The right wing of a survey drone plugs onto this part, which fairs it into the foam fuselage, guides its spars, houses two spring-loaded hooks and a connector, and anchors two parachute cords. From centreline, nose and ground, the wing's root face is at 106 mm (chord 294, thickness 36), a plywood side plate at 78 and a 3 mm recess in the fuselage between; spar sleeves of 14 and 12 mm reach in to 88, at y 318 and 449, z 145, over joiners of 11.9 and 9.9 mm; the hooks, 13.2 mm wide with 9.6 mm necks and 4.4 mm stroke, lie at y 291 and 427, where the wing's upper face is at z 156.7 and 158, and their buttons stand 2 mm above it; the D-sub sits at y 360, z 143, and the wing's face has a gate stub at y 390, z 143, and a 7 mm hole at y 402, z 143 for this part's own. Each 1.5 mm cord may pull 455 N, a wing may be lifted with 57 N, it lives in sun, and 2,000 are needed yearly.

So many guides in one shell call for injection moulding, and the sun for ASA. The shell is 1.5 mm thick at the face and up to 2.1 mm where it flares, follows the wing's section at the root face and swells toward the fuselage.

Two bosses run from the face to the side plate. Each takes its sleeve in a tapered bore that is 3 mm deeper than the sleeve reaches, so only the root faces meet. A narrower bore behind it guides the joiner.

Each cord's eye lies round a boss, just behind the face, and leaves by a slot in the top. This is open to the wing and 3.8 mm wide: the face's 1.5 mm, and 2.3 mm behind it for the cord. The boss is backed by the carbon sleeve: 455 N over 16.8 x 1.5 mm is 18 MPa. A window beside each boss lets a new eye be threaded.

Ribbed guides hold the hooks, with 0.15 mm each side, and their springs; a cap glued in behind closes each. The face slots are wide for the neck and narrow above for the button. The connector sits 4.25 mm back, and a 7 mm hole clears the wing's gate stub.

CAD program (CadQuery, mm):

```python
"""Right saddle."""

import math
import cadquery as cq

FUSELAGE = [(0, 8, 89, 94, 99, 2, 2), (1, 19, 82, 94, 106, 2.1, 2.1), (4, 33, 74, 94, 115, 2.2, 2.2), (10, 45, 66, 95, 125, 2.3, 2.3),
            (24, 60, 55, 96, 140, 2.5, 2.5), (45, 73, 44, 98, 154, 2.7, 2.6), (80, 83, 34, 101, 168, 2.9, 2.8), (130, 89, 26, 104, 177, 3.1, 2.9),
            (200, 93, 23, 107, 183, 3.2, 2.9), (300, 95, 22, 109, 185, 3.3, 2.9), (420, 95, 22, 110, 185, 3.3, 2.9), (520, 95, 22, 111, 183, 3.3, 2.9),
            (590, 91, 23, 113, 180, 3.2, 2.8), (660, 81, 29, 116, 177, 3.1, 2.8), (750, 64, 48, 122, 173, 3, 2.8), (870, 42, 73, 130, 168, 2.8, 2.9),
            (960, 30, 93, 134, 166, 2.6, 3), (1030, 23, 108, 138, 164, 2.4, 2.8), (1055, 20, 116, 140, 162, 2.3, 2.5), (1066, 14, 125, 142, 157, 2, 2),
            (1070, 4, 139, 143, 147, 2, 2)]
WING = [(106, 249, 135, 543, 135, 36), (470, 254, 139, 517, 141, 31), (720, 265, 142, 499, 145, 27), (800, 272, 143, 493, 147, 26), (860, 284, 145, 488, 149, 23),
        (910, 304, 149, 484, 154, 18), (945, 333, 154, 483, 160, 14), (965, 366, 159, 484, 164, 10), (976, 410, 164, 485, 167, 6), (980, 455, 167, 483, 168, 3)]
CAMBER = 0.27  # share of the thickness
EDGE = 3  # moulded trailing edges
SADDLE = [(106, 0, 0, 0, 543), (102, 1, 0.6, 0.5, 544), (98, 4, 1.6, 2, 546), (94, 9, 2.8, 4.4, 551), (88, 12, 4.4, 5, 554), (78, 13, 6.8, 5.4, 555), (58, 14, 10, 6, 556)]
LET_IN, SADDLE_EDGE = 3, 74  # the fairings lie this deep in the foam; x of the saddle's upper edge
DRAFT = 0.75
FORMER_HALF = 78
ROOT_X = 106
SHELL = 1.5
SPAR_Z = 145
SLEEVE_X = 88
END_PLAY = 3  # beyond each end of a joiner, a sleeve and a spar, so that only the wing's root rib and the saddle meet
SLEEVE_BOSS, EYE_SLOT, EYE_WINDOW = 2.4, (-11, 30, 2.3), (7, 13)  # wall of the saddle's bosses; the slot over each, from and to along y, and its width behind the face's wall; the window aft of the boss
SPARS = [(318, 12, 590, 14, 760), (449, 10, 505, 12, 470)]
HOOK_Y, HOOK_WINDOW, HOOK_BUTTON = (291, 427), (9.5, 6.4), (6, 5.6, 2)  # the window in the wing's root rib, as wide as the button's slot here; length and width of the button, and how far it stands proud
HOOK_W = 9.6
HOOK_BODY = 13.2
HOOK_NECK = (-8.5, -6)
HOOK_TRAVEL = 4.4
HOOK_FOOT = 14.5
HOOK_BACK = 7.3
SPRING_L = 9
PLUG_Y, PLUG_Z, PLUG_HOLES, PLUG_SEAT = 360, 143, 33.3, 4.25  # D-sub shell A with 7W2 contacts
PLUG_CUTOUT = (28.8, 11.4)
RIB_GATE = (390, PLUG_Z)
GATE_RELIEF = 7
PILOT_HOLE = 1.7


def across(x):
    return cq.Workplane("YZ", origin=(x, 0, 0))


def rect(x, u0, u1, v0, v1):
    return across(x).center((u0 + u1) / 2, (v0 + v1) / 2).rect(u1 - u0, v1 - v0)


def disc(x, at, d, length, taper=0):
    return across(x).center(*at).circle(d / 2).extrude(length, taper=taper)


def pad(x, at, w, h, r, length, taper=0):
    """A block w by h with corner radius r; one that widens is drawn from its wide end."""
    if taper < 0:
        grow = abs(length) * math.tan(math.radians(-taper))
        return pad(x + length, at, w + 2 * grow, h + 2 * grow, r + grow if r else 0, -length, -taper)
    plane = across(x).center(*at)
    if r:
        return plane.placeSketch(cq.Sketch().rect(w, h).vertices().fillet(r).reset()).extrude(length, taper=taper)
    return plane.rect(w, h).extrude(length, taper=taper)


def faired(rows, count, sizes):
    """Rows along monotone cubic curves through the given ones, closer together at both ends; the first `sizes` columns are lengths."""
    steps = [math.hypot(b[0] - a[0], max(abs(v - u) for u, v in zip(a[1:sizes], b[1:sizes]))) for a, b in zip(rows, rows[1:])]
    rates = [[(v - u) / h for u, v in zip(a, b)] for a, b, h in zip(rows, rows[1:], steps)]
    slopes = [rates[0], *([3 * (g + h) / ((2 * h + g) / p + (h + 2 * g) / q) if p * q > 0 else 0 for p, q in zip(a, b)]
                          for a, b, g, h in zip(rates, rates[1:], steps, steps[1:])), rates[-1]]
    run, out = [0], []
    for h in steps:
        run.append(run[-1] + h)
    for i in range(count):
        u = i / (count - 1)
        s = run[-1] * (u - 0.6 * math.sin(2 * math.pi * u) / (2 * math.pi))  # closer together at both ends
        k = min(sum(r <= s for r in run) - 1, len(steps) - 1)
        t, h = (s - run[k]) / steps[k], steps[k]
        out.append(tuple((1 + 2 * t) * (1 - t) ** 2 * a + t * (1 - t) ** 2 * h * p + t * t * (3 - 2 * t) * b + t * t * (t - 1) * h * q
                         for a, b, p, q in zip(rows[k], rows[k + 1], slopes[k], slopes[k + 1])))
    return out


def oval(y, half, bottom, mid, top, low, high):
    """A closed, full-shouldered section across y."""
    points = []
    for k in range(24):
        c, s = -math.cos(k * math.pi / 12), math.sin(k * math.pi / 12)
        power, rise = (high, top - mid) if s > 0 else (low, mid - bottom)
        r = (abs(c) ** power + abs(s) ** power) ** (-1 / power)
        points.append(cq.Vector(half * r * c, y, mid + rise * r * s))
    return cq.Wire.assembleEdges([cq.Edge.makeSpline(points, periodic=True, parameters=list(range(25)))])


def profile(u, thick, camber):
    """Height of the mean line and half thickness of a four-digit aerofoil, at the share u of its chord."""
    u = min(u, 1)
    half = 5 * thick * (0.2969 * u ** 0.5 - 0.126 * u - 0.3516 * u ** 2 + 0.2843 * u ** 3 - 0.1036 * u ** 4) + u * EDGE / 2
    return camber * thick * (1 - ((u - 0.4) / (0.4 if u < 0.4 else 0.6)) ** 2), half


def aerofoil(x, nose_y, nose_z, tail_y, tail_z, thick, camber, grow=(0, 0, 0), end=None):
    """A section across x, grown at the nose, above and below, and cut off square at y = end."""
    chord, points = tail_y - nose_y, []
    for k in range(-10, 11):
        u = (k / 10) ** 2 * ((end or tail_y) - nose_y) / chord
        mean, half = profile(u, thick, camber)
        lean = math.atan2(max(profile(u + 1e-6, thick, camber)[1] - half, 0), 1e-6 * chord) if k else math.pi / 2
        out = grow[0] * math.sin(lean) ** 2 + grow[1 if k > 0 else 2] * math.cos(lean) ** 2
        points.append(cq.Vector(x, nose_y + u * chord - out * math.sin(lean),
                                nose_z + u * (tail_z - nose_z) + mean + math.copysign(1, k) * (half + out * math.cos(lean))))
    return cq.Wire.assembleEdges([cq.Edge.makeSpline(points, parameters=list(range(21))), cq.Edge.makeLine(points[-1], points[0])])


def row_at(rows, place):
    k = max(min(sum(r[0] <= place for r in rows), len(rows) - 1), 1)
    t = (place - rows[k - 1][0]) / (rows[k][0] - rows[k - 1][0])
    return tuple(a + t * (b - a) for a, b in zip(rows[k - 1], rows[k]))


FUSELAGE_ROWS = faired(FUSELAGE, 44, 5)
WING_ROWS = [(*r, CAMBER) for r in faired(WING, 26, 5)]


def skin_z(rows, x, y, side):
    """Height of a panel's upper face (side 1), mean line (0) or lower face (-1)."""
    _, nose_y, nose_z, tail_y, tail_z, thick, camber = row_at(rows, x)
    u = (y - nose_y) / (tail_y - nose_y)
    mean, half = profile(u, thick, camber)
    return nose_z + u * (tail_z - nose_z) + mean + side * half


def fuselage_inside(wall):
    """The body that lies `wall` under the skin, without the very nose and tail."""
    rows, out = FUSELAGE_ROWS, []
    for before, (y, half, bottom, mid, top, low, high), after in zip(rows, rows[1:], rows[2:]):
        if y > 20 and half > wall + 12:
            side, below, above = (wall * math.hypot(1, (after[i] - before[i]) / (after[0] - before[0])) for i in (1, 2, 4))
            out.append(oval(y, half - side, bottom + below, mid, top - above, low, high))
    return cq.Workplane(obj=cq.Solid.makeLoft(out))


def saddle_skin(wall=0.0):
    """The wing fairing, or the room `wall` inside it; the room stops short of the thin trailing edge."""
    return cq.Workplane(obj=cq.Solid.makeLoft([
        aerofoil(x - wall, *WING_ROWS[0][1:], (nose - wall, above - wall, below - wall), end - wall - 3.5 * max(2 * wall + 1 - EDGE - above - below, 0))
        for x, nose, above, below, end in faired(SADDLE, 10, 2)]))


HOOK_TOPS = [(y, round(skin_z(WING_ROWS, ROOT_X, y, 1), 1)) for y in HOOK_Y]
PLUG_SCREWS = [(PLUG_Y + s * PLUG_HOLES / 2, PLUG_Z) for s in (-1, 1)]


def plug_well(way):
    """The seat of a root plug behind the root face, and its hollow; way is the side on which the fitting lies."""
    at = (PLUG_Y, PLUG_Z)
    seat = pad(ROOT_X + way, at, 44.4, 17.4, 3, way * (PLUG_SEAT + 1), taper=1)
    for screw in PLUG_SCREWS:
        seat = seat.union(disc(ROOT_X + way * PLUG_SEAT, screw, 4.8, way * 7, taper=1))
    hollow = (
        pad(ROOT_X, at, 40.4, 13.4, 1, way * PLUG_SEAT, taper=1)
        .union(pad(ROOT_X, at, *PLUG_CUTOUT, 1, way * (PLUG_SEAT + 3)))
        .union(pad(ROOT_X + way * (PLUG_SEAT + 3), at, *PLUG_CUTOUT, 1, way * 5, taper=-0.6))
        .union(across(ROOT_X).pushPoints(PLUG_SCREWS).circle(PILOT_HOLE / 2).extrude(way * (PLUG_SEAT + 8)))
    )
    return seat, hollow


def eye_slot(y):
    """A bridle leg's eye lies round each of the saddle's bosses, shut in between the face and the side plate, and leaves by a slot in the top"""
    (y0, z0), (y1, z1) = [(y + v, skin_z(WING_ROWS, ROOT_X, y + v, 1) - SHELL - 0.3) for v in EYE_SLOT[:2]]
    slope = (z1 - z0) / (y1 - y0)
    grow = 10 * math.tan(math.radians(DRAFT))  # the slot is drawn from its wide end
    rise, drop = slope * grow, grow * math.hypot(1, slope)
    return (
        across(ROOT_X - SHELL - EYE_SLOT[2] + 10)
        .polyline([(y0 - grow, z0 - rise - drop), (y1 + grow, z1 + rise - drop),
                   (y1 + grow, z1 + rise + 10 + drop), (y0 - grow, z0 - rise + 10 + drop)])
        .close()
        .extrude(-10, taper=DRAFT)
    )


def saddle_rib(y, z):
    """Guide and spring seat of a hook"""
    inner, depth = ROOT_X - 1, HOOK_BACK + 2
    floor = z - HOOK_FOOT - SPRING_L
    guide = pad(inner, (y, (floor - 1.6 + z + 8) / 2), HOOK_BODY + 3.6, z + 8 - floor + 1.6, 0, -depth, taper=DRAFT)
    room = pad(ROOT_X - SHELL, (y, (floor + z + 9) / 2), HOOK_BODY + 0.3, z + 9 - floor, 0, -depth, taper=-0.6)
    return guide.cut(room).intersect(saddle_skin(SHELL / 2))


def make_left_saddle():
    seat, hollow = plug_well(-1)
    saddle = (
        saddle_skin()
        .cut(saddle_skin(SHELL))
        .cut(fuselage_inside(LET_IN))
        .cut(rect(SADDLE_EDGE, 200, 600, 100, 200).extrude(-30))
    )
    for y, z in HOOK_TOPS:
        saddle = saddle.union(saddle_rib(y, z))
    saddle = saddle.union(seat)

    for y, joiner, _, sleeve, _ in SPARS:  # sockets for the spar sleeves, and guides for the joiners
        at = (y, SPAR_Z)
        saddle = (
            saddle
            .union(disc(ROOT_X - 1, at, sleeve + 2 * SLEEVE_BOSS, FORMER_HALF - ROOT_X + 1, taper=DRAFT))
            .cut(disc(ROOT_X, at, sleeve + 0.6, SLEEVE_X - ROOT_X - END_PLAY, taper=0.6))
            .cut(disc(FORMER_HALF, at, joiner + 0.45, 11, taper=0.6))
            .cut(disc(ROOT_X, at, sleeve + 1.6, -0.6, taper=45))
            .cut(pad(ROOT_X, (y + sleeve / 2 + 7.5, SPAR_Z - 4), *EYE_WINDOW, 2, -SHELL))  # a new eye is threaded here
        )

    saddle = saddle.cut(hollow)
    for y, *_ in SPARS:
        saddle = saddle.cut(eye_slot(y))

    # The way of both hooks through a root wall: wide for the neck, and narrow above it for the button. The shoulders between are the catch.
    for y, z in HOOK_TOPS:
        neck = rect(ROOT_X, y - HOOK_W / 2 - 0.15, y + HOOK_W / 2 + 0.15, z + HOOK_NECK[0] - HOOK_TRAVEL, z + HOOK_NECK[1])
        button = rect(ROOT_X, y - HOOK_WINDOW[1] / 2, y + HOOK_WINDOW[1] / 2, z + HOOK_NECK[0], z + HOOK_BUTTON[2] - HOOK_TRAVEL + 0.1)
        saddle = saddle.cut(neck.extrude(-SHELL)).cut(button.extrude(-SHELL))

    return saddle.cut(disc(ROOT_X, RIB_GATE, GATE_RELIEF, -SHELL))


part = make_left_saddle()

result = part.mirror("YZ")
```
